- Stands at the tail of a quadcopter and holds the video aerial up in clear air; also carries the radio receiver.
- Datum: rotors' middle, tail toward +y, deck surface at z = 0.
- Two posts, 5 mm across, at (±10, 61.5) between deck and roof, 20 mm apart. No other fixing.
- Aerial: 3.2 mm across, 47 mm long, with a thin coax from a video transmitter's socket at y = 56. Provide a socket for a second one.
- That transmitter ends at y = 57.5. Behind it, coax needs 6 mm of free height above the deck.
- The receiver, 11 × 10 × 3 mm, is taped on, facing forward.
- The aerial should rise at least 30 mm above the roof, whose top is at z = 22, and lean back from the battery.
- The roof's back edge is at y = 64.5 in the middle and reaches y = 66 near its corners.
- Crashes bend it; 300 a year.

A tall thin mast fails between print layers if it is printed upright. I give the whole mast a flat back and print it lying on that, in PETG, so the layers run along it and bending does not peel them. The collars then hang 1.5 to 7 mm above the bed and need support.

Two collars of 7.6 mm, bored 5.3 mm, slide over the posts. At 19.8 mm high they are trapped between deck and roof without a screw. A web joins them, and its front face takes the receiver's tape. Web and sockets start 7 mm above the deck, so the coax passes below.

The sockets lean back 16 degrees. The left one grows into a closed paddle, up to 12.6 mm wide and about 7 mm thick, which ends some 37 mm above the roof. Its 3.6 mm bore stops 3.5 mm short of the top and covers the aerial's end. The aerial goes in from below and is glued, as the bore is 0.4 mm wider and open at the bottom. The right socket stays a short open tube for the second aerial. A passage cut through the web round the left collar takes a cable tie.

CAD program (CadQuery, mm):

```python
"""Antenna holder. The mast stands along z, with its flat back toward +y: printed on that back, its layers run along it.

The origin is midway between the sockets' axes, at y = 69.5 and 23 above the deck, and z leans back 16 degrees.
What is placed through frame is given in the quadcopter's upright axes, with the deck at z = 11.
"""

import math
import cadquery as cq

TAIL_X, TAIL_Y = 10, 61.5
PLATE_T, ARM_T = 2, 4
SHORT_POST = 20
SOLE_T = 3
FRONT_Z = SOLE_T
ARM_Z = FRONT_Z + PLATE_T
REAR_Z = ARM_Z + ARM_T
DECK_Z = REAR_Z + PLATE_T
SIDES = (1, -1)
PRINT_GAP, PRINT_FIT = 0.2, 0.3  # beside a printed face; on the diameter of a printed hole
POST_D = 5
TIE_W = 2.5
TIE_T = 1
HOLDER_Z = 18
COLLAR_D = 7.6
COLLAR_H = SHORT_POST - PRINT_GAP
TAIL_TIE_Z = 22.3
MAST_X, MAST_Y, MAST_Z, MAST_LEAN, MAST_D, MAST_BORE = 4.2, 69.5, 34, 16, 7.6, 3.6
PADDLE_ROWS = [(-0.8, MAST_D, MAST_D, 2.2), (1.4, 6.5, 6.8, 1.2), (23, 12.6, 7, 1.2), (36.5, 9, 6.4, 1.2)]
WEB_Y = TAIL_Y - 0.7
AERIAL_TO = 33


def both_x(half):
    return half + [(-x, y) for x, y in reversed(half)]


def pair(x, y):
    return [(side * x, y) for side in SIDES]


TAIL_POSTS = pair(TAIL_X, TAIL_Y)
MAST_FRAME = cq.Location((0, MAST_Y, MAST_Z), (1, 0, 0), -MAST_LEAN)

low = (HOLDER_Z - MAST_Z) / math.cos(math.radians(MAST_LEAN)) - MAST_D / 2
frame = MAST_FRAME.inverse


def upright(z):
    """A level workplane at height z in the quadcopter's upright axes."""
    return cq.Workplane(cq.Plane(frame)).workplane(offset=z)


# two sockets; the left one carries the enclosed aerial
holder = (
    cq.Workplane("XY")
    .center(-MAST_X, 0)
    .circle(MAST_D / 2)
    .extrude(low)
    .faces(">Z")
    .edges()
    .chamfer(0.6)
)
paddle_z, _, _, spine_edge = PADDLE_ROWS[0]
socket = cq.Workplane("XY", origin=(MAST_X, 0, paddle_z)).circle(MAST_D / 2).extrude(low)
spine_x, spine_y = MAST_X + MAST_D / 2, MAST_D / 2
spine = (
    cq.Workplane("XY", origin=(0, 0, paddle_z))
    .polyline(both_x([(spine_x, 0), (spine_x, spine_y - spine_edge), (spine_x - spine_edge, spine_y)]))
    .close()
    .extrude(low)
)

# the paddle flares into its socket
sections = [
    cq.Sketch()
    .rect(wide, thick)
    .vertices()
    .chamfer(edge)
    .moved(cq.Location((MAST_X, (MAST_D - thick) / 2, along)))
    for along, wide, thick, edge in PADDLE_ROWS
]
paddle = cq.Workplane("XY").placeSketch(*sections).loft(ruled=True)

holder = holder.union(socket).union(spine).union(paddle)
holder = holder.faces(">Z").edges().chamfer(0.7)
holder = holder.cut(upright(HOLDER_Z).center(0, MAST_Y).rect(60, 60).extrude(-30))

# the collars fill the height between the plates
holder = holder.union(upright(DECK_Z).pushPoints(TAIL_POSTS).circle(COLLAR_D / 2).extrude(COLLAR_H))

# web from the collars to the sockets; the receiver sits on its face
web = (
    upright(HOLDER_Z)
    .polyline(both_x([(TAIL_X, WEB_Y), (TAIL_X, TAIL_Y + 3), (MAST_X + 2, MAST_Y - 1.5)]))
    .close()
    .extrude(DECK_Z + COLLAR_H - HOLDER_Z)
)
holder = holder.union(web)

# way for the tie round the left collar
tie_way = (
    upright(TAIL_TIE_Z - TIE_W / 2 - PRINT_GAP)
    .center(TAIL_X, TAIL_Y)
    .circle(COLLAR_D / 2 + TIE_T + PRINT_GAP)
    .circle(COLLAR_D / 2)
    .extrude(TIE_W + 2 * PRINT_GAP)
)
holder = holder.cut(tie_way)

holder = holder.cut(
    upright(DECK_Z).pushPoints(TAIL_POSTS).circle((POST_D + PRINT_FIT) / 2).extrude(SHORT_POST)
)
holder = holder.cut(
    cq.Workplane("XY", origin=(0, 0, low))
    .pushPoints(pair(MAST_X, 0))
    .circle(MAST_BORE / 2)
    .extrude(AERIAL_TO - low)
)

result = holder
```
